This is the base of a 500 g classroom robot car, 1,000 a year, to which everything else bolts. Datum: the middle of the wheel axle, x right, y forward; the base's underside lies 11.2 mm above it. The wheels are 65 mm across, inner faces at x = ±53.4. Two motors hang from four upright hangers, 3 mm thick and 10 mm wide, at x = ±26.9 and ±48.7, y = -20.6; screws clamp them to the motors, and their 15 mm wide heads rest on the base. Each motor's two-wire lead comes up through the base at x = ±22, y = -6. Lock nuts inside the inner hangers (x = ±21.4 to ±25.4) reach 11.9 mm above the axle as they turn, and need a spanner. A caster takes four M3 screws, 30 x 24 mm apart, round y = -98. Four M3 posts stand at x = ±29.5, y = -50 and -100.5. An arm servo, 23 x 12 mm with M2 ear holes 28 mm apart, drops in centred on x = 0, y = 52, its length across the car and its lead at the right end. Teachers add M3 parts. Stay behind y = 100, where the gripper works.

Every neighbour mounts at one level, so a flat plate does the job: 3 mm acrylic, laser-cut, where each extra hole costs only seconds. It is 198 x 125 mm. Notches narrow it to 100.4 mm between the wheels, which leaves 3.2 mm to each tyre.

The hangers drop through slots 0.2 mm oversize. The outer slots break out through the notch edge, which is acceptable because the screws clamp those hangers to the motors. A 5 x 15 mm window lies over each upper lock nut. Without it the nut would foul the underside by 0.7 mm, and no spanner would reach it.

The servo window is 23.3 x 12.3 mm, with a notch at its right end because the lead goes through with the case. A 4 x 24 mm slot near the axle brings that lead back up. The motor leads come up through the cross-shaped openings at x = ±22; if a teacher fits an encoder disc there, they must be kept off it. The nose is an arc ending at y = 82.5. Of 56 spare 3.2 mm holes the caster covers one; the rest, with further slots and windows, take the teachers' parts.

The part in CadQuery (millimetres):

```python
"""Chassis. x and y are measured from the middle of the wheel axle; z = 0 is the underside, 11.2 above the axle."""

import cadquery as cq

T = 3  # clear acrylic
TAB_PLAY = 0.2
M3_HOLE = 3.2
M2_HOLE = 2.2
SPANNER_WINDOW = (5, 15)  # over each upper motor nut
SERVO_L = 23
SERVO_W = 12
EAR_PITCH = 28
WINDOW = (SERVO_L + 0.3, SERVO_W + 0.3)
LEAD_NOTCH = (1.6, 4.6)  # deep, wide: passes the flat lead where a servo goes in bottom first
MOTOR_W = 18.8
MOTOR_BOLT_Y = -20.6
MOTOR_X = 37.8
CHASSIS_W, NOSE, NOSE_SIDE, TAIL, TAIL_R = 125, 82.5, 49, -115.5, 16
WAIST_W, NOTCH = 100.4, 38
TAB_STEM = 10
TAB_X = (MOTOR_X - (MOTOR_W + T) / 2, MOTOR_X + (MOTOR_W + T) / 2)
BASE_Y = 52
LEAD_SLOT = (0, 2, 4, 24)  # x, y, across, along
ENCODER_X = 22
SPARE_PAIRS = [(55.5, 47.5), (45.5, 62.5), (34.5, 70), (21.5, 75), (7.5, 77), (25, 68), (18.5, 62.5), (28, 54), (28, 47.5),
               (22, 45), (18, 38.5), (45.5, 15.5), (33.5, 18.5), (21.5, 17), (26, 14), (11.5, 0), (43, -55), (44, -109.5), (27, -109.5)]
SPARE_HOLES = [(16, -8), (0, -14), (10.5, -21), (11, -30), (10.5, -36), (-7, -21), (-6.5, -35.5), (-17.5, -39), (17, -42),
               (-55.5, -75.5), (55, -63.5), (-35.5, -88), (36, -100), (-55.5, -100), (55, -89), (0, -107), (18, -72), (-17, -66)]
BIG_HOLES, BIG_HOLE_D = [(-30, -76.5), (1, -67), (29, -66.5)], 12
WINDOW_PAIRS = [(42.5, 30.5, 4.5, 13.5), (36.5, 46.5, 4, 7.5), (43, 46.5, 4, 7.5), (49.5, 46.5, 4, 7.5), (36.5, 54.5, 4, 4),
                (49.5, 54.5, 4, 4), (18.5, 25.5, 5, 9), (43, -75.5, 4, 9)]
SLOT_PAIRS = [(55, -56, 9), (55, -70, 9), (43.5, -61, 11)]  # x, y, length across the car
CENTRE_WINDOWS = [(0, -33, 3, 14), (-8, -30, 16, 4), (0, -82, 4, 12)]
CASTER_Y = -98
CASTER_HOLES = (30, 24)
BOARD_Y = -73
BOARD_HOLES = [(x, y) for y in (23, -27.5) for x in (-29.5, 29.5)]


def servo_cutout():
    """Window and ear holes of an SG90, about the middle of its case. The notch for the lead is at +X, and opens into that ear's hole."""
    window = cq.Workplane("XY").rect(*WINDOW).extrude(T)
    ear = cq.Workplane("XY").moveTo(-EAR_PITCH / 2, 0).circle(M2_HOLE / 2).extrude(T)
    notch = (
        cq.Workplane("XY")
        .moveTo(WINDOW[0] / 2, 0)
        .rect(2 * LEAD_NOTCH[0], LEAD_NOTCH[1])
        .extrude(T)
        .edges("|Z")
        .fillet(0.6)
    )
    open_ear = cq.Workplane("XY").moveTo(EAR_PITCH / 4, 0).slot2D(EAR_PITCH / 2 + M2_HOLE, M2_HOLE).extrude(T)
    return window.union(notch).union(open_ear).union(ear)


half, waist = CHASSIS_W / 2, WAIST_W / 2
chassis = (
    cq.Workplane("XY")
    .polyline([(half, NOSE_SIDE), (half, NOTCH), (waist, NOTCH), (waist, -NOTCH), (half, -NOTCH), (half, TAIL),
               (-half, TAIL), (-half, -NOTCH), (-waist, -NOTCH), (-waist, NOTCH), (-half, NOTCH), (-half, NOSE_SIDE)])
    .threePointArc((0, NOSE), (half, NOSE_SIDE))
    .close()
    .extrude(T)
)
chassis = chassis.edges("|Z").edges("<Y").fillet(TAIL_R)
chassis = chassis.edges("|Z").filter(lambda e: abs(abs(e.Center().x) - waist) < 0.01).fillet(3)
chassis = chassis.edges("|Z").filter(lambda e: abs(e.Center().y - NOSE_SIDE) < 0.01).fillet(8)
chassis = (
    chassis.edges("|Z")
    .filter(lambda e: abs(abs(e.Center().x) - half) < 0.01 and abs(abs(e.Center().y) - NOTCH) < 0.01)
    .fillet(1)
)

spanner_x = TAB_X[0] - (T + TAB_PLAY + SPANNER_WINDOW[0]) / 2
window_pairs = [
    *[(x, MOTOR_BOLT_Y, T + TAB_PLAY, TAB_STEM + TAB_PLAY) for x in TAB_X],
    (spanner_x, MOTOR_BOLT_Y, *SPANNER_WINDOW),
    (ENCODER_X, 0, 5.5, 19),  # cross for the motor's lead, and for an optional encoder disc and its fork
    (ENCODER_X, 0, 14, 6.5),
    *WINDOW_PAIRS,
]
for x, y, across, along in window_pairs:
    chassis = chassis.pushPoints([(-x, y), (x, y)]).rect(across, along).cutBlind(T)
for x, y, length in SLOT_PAIRS:
    chassis = chassis.pushPoints([(-x, y), (x, y)]).slot2D(length, M3_HOLE + 0.3).cutBlind(T)
for x, y, across, along in (*CENTRE_WINDOWS, LEAD_SLOT):
    chassis = chassis.pushPoints([(x, y)]).rect(across, along).cutBlind(T)

m3_holes = [
    *[(side * x, y) for side in (-1, 1) for x, y in SPARE_PAIRS],
    *SPARE_HOLES,
    *[(x, BOARD_Y + y) for x, y in BOARD_HOLES],
]
chassis = (
    chassis.pushPoints(m3_holes)
    .circle(M3_HOLE / 2)
    .cutBlind(T)
    .pushPoints(BIG_HOLES)
    .circle(BIG_HOLE_D / 2)
    .cutBlind(T)
    .center(0, CASTER_Y)
    .rarray(*CASTER_HOLES, 2, 2)
    .circle(M3_HOLE / 2)
    .cutBlind(T)
)

result = chassis.cut(servo_cutout().translate((0, BASE_Y, 0)))
```
